A quadcopter's long rear arms need support at the motor end. Please design the strut that runs from each rear motor to the tail. There are two in each craft, left and right, so 1,000 a year, and we'd like one part number.

Measure from the tail screw, x toward the motor. The tail screw is M3 and clamps the strut between two flat plates 6 mm apart. At x = 75.4 mm an M3 motor screw passes through strut and arm together. The arm is 6 mm thick and level with the strut, and its upper 3 mm runs over the strut's end to 5.8 mm short of that screw. The arm's recess below is 7 mm wide, with a round end.

Worst case, take the motor's whole upward pull of 18 N at the motor screw.

Strut and arm have to share 6 mm of height, so I use 6 mm phenolic laminate and rout away the upper half of the strut's end. The step starts 6 mm before the motor screw, which leaves 0.2 mm to the arm. The cut runs wider than the strut, so the cutter's round corners fall outside it and the step is straight.

The end is 6.8 mm wide, with 0.1 mm of play each side in the recess. The tail has an eye 9 mm across. The full 18 N there gives 18 × 75.4 / (5.8 × 6² / 6) = 39 MPa beside the hole. At 12 mm from the tail screw the strut narrows to 5.6 mm, where the stress is 34 MPa, so eye and waist are about equally loaded. The laminate takes both, but it only stands in for woven carbon plate, which our router can't take; only a carbon strut may fly.

The outline is symmetric about its length and the step is always on top, so the same part fits left and right.

The model, in CadQuery:

```python
"""Brace."""

import math
import cadquery as cq

ARM_T = 6
MOTOR = {"front": (105, -40.5), "rear": (95, 107.5)}  # rotor axes on the left side
EAR = {"front": (26.5, -25), "rear": (26, 22.5)}  # arm screws
ARM_ANGLE = {k: math.degrees(math.atan2(MOTOR[k][1] - EAR[k][1], MOTOR[k][0] - EAR[k][0])) for k in MOTOR}
M3_CLEAR = 3.2
MOTOR_PCD = 16
MOTOR_HOLES = [(sx * MOTOR_PCD / 2 * math.sqrt(0.5), sy * MOTOR_PCD / 2 * math.sqrt(0.5)) for sx, sy in ((1, 1), (-1, 1), (-1, -1), (1, -1))]
TAIL_POST = (14, 88)
BRACE_R, BRACE_WAIST, BRACE_EYE_R = 3.4, 2.8, 4.5
LAP_L = 6
LAP_T = ARM_T / 2


def belt(circles):
    """An outline of arcs (x, y, r) and their tangents, anticlockwise; a negative r is a hollow."""
    def touch(c, a):
        return c[0] + c[2] * math.sin(a), c[1] - c[2] * math.cos(a)

    pairs = list(zip(circles, circles[1:] + circles[:1]))
    ways = [math.atan2(b[1] - a[1], b[0] - a[0]) + math.asin((a[2] - b[2]) / math.dist(a[:2], b[:2])) for a, b in pairs]
    outline = cq.Workplane("XY").moveTo(*touch(circles[0], ways[-1]))
    for (a, b), came, goes in zip(pairs, ways[-1:] + ways, ways):
        sweep = (goes - came) % math.tau if a[2] > 0 else -((came - goes) % math.tau)
        outline = outline.threePointArc(touch(a, came + sweep / 2), touch(a, goes)).lineTo(*touch(b, goes))
    return outline.close()


def across_x(half):
    """An outline from its +y half, given from -x to +x."""
    return [(x, -y, r) for x, y, r in half if y] + half[::-1]


def on_arm(kind, u, v):
    """A point of a left arm: u outward from its rotor axis, v across."""
    a = math.radians(ARM_ANGLE[kind])
    return MOTOR[kind][0] + u * math.cos(a) - v * math.sin(a), MOTOR[kind][1] + u * math.sin(a) + v * math.cos(a)


BRACE_END = on_arm("rear", *MOTOR_HOLES[1])  # the brace shares a motor screw
BRACE_LENGTH = math.dist(TAIL_POST, BRACE_END)


def brace_lap():
    return cq.Workplane("XY", origin=(BRACE_LENGTH - LAP_L, 0, LAP_T)).box(
        LAP_L + BRACE_R + 1, 2 * BRACE_R + 2, ARM_T - LAP_T, centered=(False, True, False)
    )


brace = (
    belt(across_x([(0, 0, BRACE_EYE_R), (12, BRACE_WAIST + 20, -20), (BRACE_LENGTH, 0, BRACE_R)]))
    .pushPoints([(0, 0), (BRACE_LENGTH, 0)])
    .circle(M3_CLEAR / 2)
    .extrude(ARM_T)
    .cut(brace_lap())
)

result = brace
```
